- Sits inside a 2.5 mm plastic wall, behind a grooved rod clamp, and also carries one foot of a hanging heater.
- Datum: a point on the wall's outer face, 163.9 mm from the product's axis and 89 mm above the bench. The wall leans in 2°.
- Groove in the wall: vertical vee, 35° flanks, 4.5 mm deep to its sharp apex at the datum and 0.17 mm deeper for each 10 mm down. The apex is rounded, 3 mm in front and 5.5 mm on the wall's back.
- Shared holes for 3.2 mm rivets: 15 mm to each side, 15.5 below and 24.5 above. Together they pull outward with up to 1,000 N.
- Heater foot: top face 45.5 mm above the bench, held by two M3 studs 32 mm apart, 149 mm from the axis. It brings 23 N down, a third of the full flask's 60 N and the heater's own 9 N, and up to 630 N·mm of turning.
- Dry, warm air inside the case. 4,500 a year.

One piece can do both jobs, since the heater's foot lies just below the clamp. I laser cut it from 2 mm S355, bend it and zinc plate it; it is out of sight and stays dry.

The plate is 42 mm wide and 54 mm tall. A vee down its middle follows the back of the groove and tapers upward with it. The rod's push and the rivets' pull then meet in steel, and the plastic between is only squeezed.

Two ledges, each 10 mm wide, run down from the lower edge and turn inward to the foot, one for each stud. The studs are pressed in and the foot hangs beneath. Thin S355 has 150 to 200 HB and common steel press-in studs are meant for 150 HB at most, so I use studs of hardened 17-4PH stainless. Each ledge takes 11.5 N at 13 mm and half the turning moment: 150 + 315 = 465 N·mm on 10 × 2² / 6 = 6.7 mm³, or about 70 MPa. The bends are 3 mm inside, and 5 mm at the vee's apex.

CAD program (build123d, mm):

```python
"""Backing plate. Lies behind the groove and takes the rivets, so that the clamp only squeezes the plastic. Its ledges carry the cartridge"""

from math import radians, tan
from build123d import *

WALL = 2.5
SKIRT_Z = 30
SKIRT_DRAFT = 2
PAD_ANGLES = (-60, 60, 180)
PAD_R = 166
GROOVE_R = 160.5
GROOVE_DRAFT = 1
GROOVE_FLANK = 35
RIM_Z = 44
BRACKET_Y = 59
RIVET_X = 15
RIVET_YS = (-15.5, 24.5)
RIVET_HOLE = 3.3
RIVET_SPOTS = [(side * RIVET_X, y) for side in (-1, 1) for y in RIVET_YS]
BACKING_T, BACKING_W, BACKING_ENDS, BACKING_BEND, BACKING_APEX = 2, 42, (-22.5, 31.5), 3, 5
LEDGE_W, LEDGE_R, STUD_D, STUD_R, STUD_X = 10, 143.5, 3, 149, 16  # two ledges of each backing plate carry the cartridge
LEG_T = 1.2
LEG_Z = RIM_Z + 0.3


def slope(angle):
    return tan(radians(angle))


def facing(angle, r, z, lean):
    """A place on a wall that leans in by lean: x across, y up the wall, z out of it."""
    return Rot(0, 0, angle) * Pos(0, -r, z) * Rot(90 - lean, 0, 0)


LEDGE_Z = LEG_Z + LEG_T + BACKING_T / 2
PADS = [facing(a, PAD_R, SKIRT_Z, SKIRT_DRAFT) for a in PAD_ANGLES]
BRACKETS = [pad * Pos(0, BRACKET_Y) for pad in PADS]
STUD_SPOTS = [(side * STUD_X, -STUD_R, LEG_Z) for side in (-1, 1)]


def mirrored(half):
    """A closed outline from its right half."""
    return half + [(-x, y) for x, y in reversed(half) if x]


def ridge_x(y):
    """Half width of the vee in a backing plate, at a height on the bracket: the groove gets shallower upward."""
    depth = PAD_R - GROOVE_R - (BRACKET_Y + y) * slope(SKIRT_DRAFT - GROOVE_DRAFT)
    return depth / slope(GROOVE_FLANK) + (WALL + BACKING_T / 2) * slope(GROOVE_FLANK / 2)


def ledge_line():
    """Middle line of a ledge, as (radius, z): from the backing plate's lower end down the wall, then inward."""
    start = (facing(0, PAD_R, SKIRT_Z, SKIRT_DRAFT) * Pos(0, BRACKET_Y + BACKING_ENDS[0], -WALL - BACKING_T / 2)).position
    return [(-start.Y, start.Z), ((start.Z - LEDGE_Z) * slope(SKIRT_DRAFT) - start.Y, LEDGE_Z), (LEDGE_R, LEDGE_Z)]


def strip(points, t, inside_r, width):
    """A bent strip along its middle line of (radius, z), toward -y."""
    with BuildPart() as bent:
        with BuildSketch(Plane.YZ):
            with BuildLine():
                FilletPolyline(*[(-r, z) for r, z in points], radius=inside_r + t / 2)
            trace(line_width=t)
        extrude(amount=width / 2, both=True)
    return bent.part


with BuildPart() as ledges:
    ledge = strip(ledge_line(), BACKING_T, BACKING_BEND, LEDGE_W)
    with GridLocations(2 * STUD_X, 0, 2, 1):
        add(ledge)
    with Locations(*STUD_SPOTS):
        Hole(STUD_D / 2)  # for press-in studs of hardened 17-4PH: S355 is too hard for common steel ones
t, z = BACKING_T, -WALL - BACKING_T / 2
with BuildPart() as plate:
    for y in BACKING_ENDS:
        with BuildSketch(Plane.XZ.offset(-y)):
            with BuildLine():
                FilletPolyline(*mirrored([(BACKING_W / 2, z), (ridge_x(y), z), (0, z - ridge_x(y) * slope(GROOVE_FLANK))]),
                               radius=[r + t / 2 for r in (BACKING_BEND, BACKING_APEX, BACKING_BEND)])
            trace(line_width=t)
    loft(ruled=True)
    with Locations(*RIVET_SPOTS):
        Hole(RIVET_HOLE / 2)
    add(BRACKETS[0].inverse() * Rot(0, 0, PAD_ANGLES[0]) * ledges.part)

result = plate.part
```
